- Closes the underside of a drone's motor pod, and carries and cools the motor's speed controller.
- Pod: a recess 75 across and 1.9 deep round a bay 72 across; three M3 threads on a 32.5 radius, at 90°, 210° and 330°, in bosses 9 across.
- Controller: 36 × 52 × 13, 50 g, centred, its long side along y. Heat leaves through its flat base, which has M3 threads at (0, ±18). Plugs stand out 9 mm from its long sides.
- The bay needs air, and rain that gets in must run out below.
- Nothing but screw heads may stand out below the pod.
- Outdoors, -10 to +40 °C; removed for service.
- Needed: 1,200 a year.

The controller sheds its heat through its base, so the lid has to be metal. A flat disc of 5052 sheet, cut by laser, does the job without any forming. At 1.9 mm it fills the recess and lies flush; its diameter of 74.6 leaves 0.2 mm all round. It is tumbled to take off sharp edges, then anodised against the weather.

All five screw holes are 3.4 mm: three for the pod, two for the controller.

Three slots, 18 × 3 mm, serve as both air vents and drains. They are placed where the bay is open above them. Two lie at x = ±30, outside the controller and its plugs, and one at y = -31, past its end. All three miss the bosses. As the lid is the lowest face of the bay, water drains through them while the pod stands level.

The model, in CadQuery:

```python
"""Pod lid."""

import math
import cadquery as cq

CLEAR = {3: 3.4, 4: 4.5, 6: 6.6}


def polar(r, angle):
    a = math.radians(angle)
    return r * math.cos(a), r * math.sin(a)


def ring(r, count, start=0):
    return [polar(r, start + 360 / count * k) for k in range(count)]


LID_R = 37.3
LID_T = 1.9
LID_SCREWS = ring(32.5, 3, 90)
ESC_SCREWS = [(0, 18), (0, -18)]
LID_VENTS, LID_VENT = [(30, 0), (-30, 0), (0, -31)], (18, 3)  # air and drain


lid = (
    cq.Workplane("XY")
    .circle(LID_R)
    .pushPoints(LID_SCREWS + ESC_SCREWS)
    .circle(CLEAR[3] / 2)
)
for x, y in LID_VENTS:
    lid = lid.pushPoints([(x, y)]).slot2D(*LID_VENT, angle=90 * bool(x))
lid = lid.extrude(LID_T)

result = lid
```
